The control panel of a centrifuge needs a wipeable face that carries its scales and hides two screw heads; 4,000 a year. Positions are from the panel's middle, along the bow and up the slope; mm.

- It lies in a recess 236.6 × 70.6 and 0.5 deep, bowed outward to a radius of 912. The recess's long edges rise 2 towards both ends.
- Lamp: Ø10 at (−94.5, 16.5), flange Ø12.
- Rocker switch: 19 × 12.7 at (−93.5, −7.5), bezel 21 × 15.
- Speed and timer: Ø10 bushes at (−54, 1) and (85.5, 1.5), under 26 mm knobs; their nuts are 16 across flats.
- Meter window: 55 × 21 at (20, 12).
- Flush screw heads at (20, 29) and (20, −17).
- The timer runs 60 minutes over 270 degrees, with the gap at the bottom. Users set it to within a couple of minutes.
- Marks must survive daily wiping with ethanol.

The panel bends in one direction only, so a flat film can follow it. I cut the overlay from 0.5 mm PET, which fills the recess flush, engrave it flat and then curve it.

The outline is 235 × 69 mm, 0.8 mm inside the recess all round. Its long edges follow the same 2 mm rise.

Each opening is 1.4 mm larger than the part or window that it surrounds. That allows for a slightly shifted film. The nuts cover the edges wherever it lies in the recess, but the lamp's flange and the switch's bezel overlap them by as little as 0.3 mm. The film must be centred to within that, as the recess alone would let it shift 0.8 mm. There are no holes over the two screw heads, so the film hides them.

The timer's scale has 31 ticks, 9 degrees or two minutes apart, with a longer one every ten minutes. They start at a radius of 17.5 mm, outside the knob. The speed knob has a plain arc above it.

All marks are engraved 0.3 mm wide. The ticks are about 0.3 mm deep and the arcs 0.18 to 0.35 mm, so wiping can't remove them as it could a surface print.

The part in CadQuery (millimetres):

```python
"""Overlay."""

from math import cos, degrees, radians, sin, tan
import cadquery as cq

BOW_R = 875
KINK = 110
SEAM = 192
BODY_DRAFT = 0.6
SLOPE = 13.5
PANEL_Z, PANEL_W, PANEL_H, PANEL_SAG, PANEL_CORNER, OVERLAY_T, OVERLAY_PLAY = 66, 235, 69, 2, 3, 0.5, 1.4
LAMP, ROCKER, SPEED, METER, TIMER = (-94.5, 16.5), (-93.5, -7.5), (-54, 1), (20, 12), (85.5, 1.5)
LAMP_D = 10
BUSH_D = 10
ROCKER_BODY = (19, 12.7)
METER_WINDOW = (55, 21)
KNOB_TURN = 270
TICKS, TICK_R, TICK_W, TICK_DEPTH, SPEED_ARC = 31, (17.5, 20.5, 22.5), 0.3, 0.3, (21, 45, 135)
LEAN = tan(radians(BODY_DRAFT))
BOW_STATIONS = range(-15, 16, 5)


def polar(r, angle):
    return r * cos(radians(angle)), r * sin(radians(angle))


def bow(z):
    """Radius of the body's front at height z."""
    return BOW_R + (SEAM - max(z, KINK)) * LEAN + max(KINK - z, 0) * tan(radians(SLOPE))


PANEL_R = bow(PANEL_Z) / cos(radians(SLOPE))
TICK_ANGLES = [90 + KNOB_TURN / 2 - k * KNOB_TURN / (TICKS - 1) for k in range(TICKS)]
SCALE_ARCS = [(SPEED, SPEED_ARC), (TIMER, (TICK_R[0], TICK_ANGLES[-1] - 1, TICK_ANGLES[0] + 1))]


def on_bow(place, v=0, w=0, u=0, turn=0):
    """A workplane on the bowed panel, in the panel's own coordinates; z points outward."""
    location = (
        cq.Location((0, 0, -PANEL_R))
        * cq.Location((0, 0, 0), (0, 1, 0), degrees((place[0] + u) / PANEL_R))
        * cq.Location((0, place[1] + v, PANEL_R + w))
        * cq.Location((0, 0, 0), (0, 0, 1), turn)
    )
    return cq.Workplane(cq.Plane(location))


def panel_outline():
    x, y = PANEL_W / 2, PANEL_H / 2
    return (
        cq.Workplane("XY", origin=(0, 0, -20))
        .moveTo(-x, PANEL_SAG - y)
        .threePointArc((0, -y), (x, PANEL_SAG - y))
        .lineTo(x, PANEL_SAG + y)
        .threePointArc((0, y), (-x, PANEL_SAG + y))
        .close()
        .extrude(40)
        .edges("|Z")
        .fillet(PANEL_CORNER)
    )


def panel_skin(w0, w1):
    """The panel's outline, between two depths of the bow."""
    inner, outer = [
        [(x, z - PANEL_R) for x, z in (polar(PANEL_R + w, 90 + angle) for angle in BOW_STATIONS)]
        for w in (w0, w1)
    ]
    return (
        cq.Workplane("XZ", origin=(0, PANEL_H, 0))
        .spline(inner)
        .lineTo(*outer[-1])
        .spline(outer[-2::-1], includeCurrent=True)
        .close()
        .extrude(2 * PANEL_H)
        .intersect(panel_outline())
    )


def arc_slot(workplane, r, start, end, width):
    """A round-ended slot along an arc about the workplane's origin."""
    middle, r0, r1 = (start + end) / 2, r - width / 2, r + width / 2
    return (
        workplane.moveTo(*polar(r1, start))
        .threePointArc(polar(r1, middle), polar(r1, end))
        .tangentArcPoint(polar(r0, end), relative=False)
        .threePointArc(polar(r0, middle), polar(r0, start))
        .tangentArcPoint(polar(r1, start), relative=False)
        .close()
    )


PANEL_HOLES = [(LAMP, LAMP_D), (SPEED, BUSH_D), (TIMER, BUSH_D)]
PANEL_WINDOWS = [(ROCKER, ROCKER_BODY), (METER, METER_WINDOW)]

overlay = panel_skin(-OVERLAY_T, 0)
for place, d in PANEL_HOLES:
    overlay = overlay.cut(on_bow(place).cylinder(4, (d + OVERLAY_PLAY) / 2))
for place, (w, h) in PANEL_WINDOWS:
    overlay = overlay.cut(on_bow(place).box(w + OVERLAY_PLAY, h + OVERLAY_PLAY, 4))
for k, angle in enumerate(TICK_ANGLES):  # a tick for two minutes, a long one for ten
    u, v = polar(TICK_R[0], angle)
    length = TICK_R[1 if k % 5 else 2] - TICK_R[0]
    overlay = overlay.cut(
        on_bow(TIMER, v, -TICK_DEPTH, u, angle).box(length, TICK_W, 1, centered=(False, True, False))
    )
for place, (r, start, end) in SCALE_ARCS:
    overlay = overlay.cut(arc_slot(on_bow(place, w=-TICK_DEPTH - 0.05), r, start, end, TICK_W).extrude(1))

result = overlay
```
